The top bearings of a vertical ball screw need a seat inside a column. Datum: the column's outer back face and its foot; y forward, z up.

- Screw axis: x = 0, y = 41. Two ball bearings, 12 × 28 × 8 mm, are stacked with their top face at z = 271. A flat retainer clamps them from above, with M3 screws at (±20, 38).
- The column's inner back wall is at y = 4, with holes for M5 screws from behind at x = ±20, z = 261. A rail seat stands out from it to y = 8, within x = −8.5 to 10.
- The room inside is 72 mm wide, but only 57.6 mm between the round screw ports that run up its corners; a slider passes in front at y = 59.
- The slider's nut block, behind its front plate, rises to z = 243. It must meet an 8 mm high rubber stop with an M4 stud, at (18, 51), under this part.
- The screw pushes up or down with 265 N at most.
- Yearly need: 300.

The screw's thrust ends here, so this is a solid block of 6061, milled and bored: 57 mm wide, from y = 4 to 58, with its underside at z = 251, where the rubber stop needs it.

The bearing seat is 28 mm H7 and 15.7 mm deep for a 16 mm stack. The bearings stand 0.3 mm proud, so the retainer presses on the outer ring and not on the housing. Below them a 4 mm thick lip with a 23 mm hole carries the outer ring and clears the inner one.

A notch 28 mm wide and 5 mm deep in the back passes the rail seat, so the block bears on the wall at both sides of it.

Thrust acts 37 mm from the wall, and the screws sit about 10 mm from the block's edge: 265 × 37 / 10 is about 1,000 N, or 500 N for each M5. Their blind threads are 12 mm deep.

The part in OpenSCAD (millimetres):

```openscad
// Bearing housing. Origin, x and z are the brief's, but y runs backward: the brief's y = 41 is -41 here.

$fn = 96;
eps = 0.01;

PITCH = [[2, 0.4], [3, 0.5], [4, 0.7], [5, 0.8], [6, 1], [8, 1.25]];
LEAD_IN = 0.5;

function both(half) = [-half, half];

PAD_H = 2;
COLUMN_D = 58;
COLUMN_WALL = 4;
SCREW_Y = -41;
FIXED_BEARING = [12, 17.1, 28, 8];
BEARING_PROUD = 0.3;
HOUSING_Z = [251, 271];
HOUSING_W = 57;
HOUSING_SCREWS = [for (x = both(20)) [x, 261]];
RETAINER_SCREWS = [for (x = both(20)) [x, SCREW_Y + 3]];
Z_BUFFER = [18, SCREW_Y - 10];

face = HOUSING_Z[1] - BEARING_PROUD;
height = face - HOUSING_Z[0];

// A rectangle with corners of radius r.
module patch(us, vs, r) {
    translate([us[0] + r, vs[0] + r])
        offset(r)
            square([us[1] - us[0] - 2 * r, vs[1] - vs[0] - 2 * r]);
}

// A bore that something fits, with a lead-in.
module seat_bore(d, depth) {
    rotate_extrude()
        polygon([
            [0, -depth],
            [d / 2, -depth],
            [d / 2, -LEAD_IN],
            [d / 2 + LEAD_IN + eps, eps],
            [0, eps]
        ]);
}

// A thread whose core hole goes some pitches deeper.
module blind_tap(m, depth, spare = 3) {
    pitch = lookup(m, PITCH);
    core = m - pitch;
    bottom = depth + spare * pitch;
    rotate_extrude()
        polygon([
            [0, -bottom - core / 2 / tan(140 / 2)],
            [core / 2, -bottom],
            [core / 2, -depth],
            [m / 2, -depth],
            [m / 2, eps],
            [0, eps]
        ]);
}

difference() {
    translate([0, 0, HOUSING_Z[0]])
        linear_extrude(height)
            difference() {
                patch(both(HOUSING_W / 2), [-COLUMN_D, -COLUMN_WALL], 2);
                patch(both(14), [-COLUMN_WALL - PAD_H - 3, 10], 4.5);
            }

    // two bearings 6001, H7
    translate([0, SCREW_Y, face])
        seat_bore(FIXED_BEARING[2], 2 * FIXED_BEARING[3] - BEARING_PROUD);
    translate([0, SCREW_Y, HOUSING_Z[0] - eps])
        cylinder(d = 23, h = height);

    for (p = HOUSING_SCREWS)
        translate([p[0], -COLUMN_WALL, p[1]])
            rotate([-90, 0, 0])
                blind_tap(5, 12);

    for (p = RETAINER_SCREWS)
        translate([p[0], p[1], face])
            blind_tap(3, 7);

    translate([Z_BUFFER[0], Z_BUFFER[1], HOUSING_Z[0]])
        rotate([180, 0, 0])
            blind_tap(4, 7);
}
```
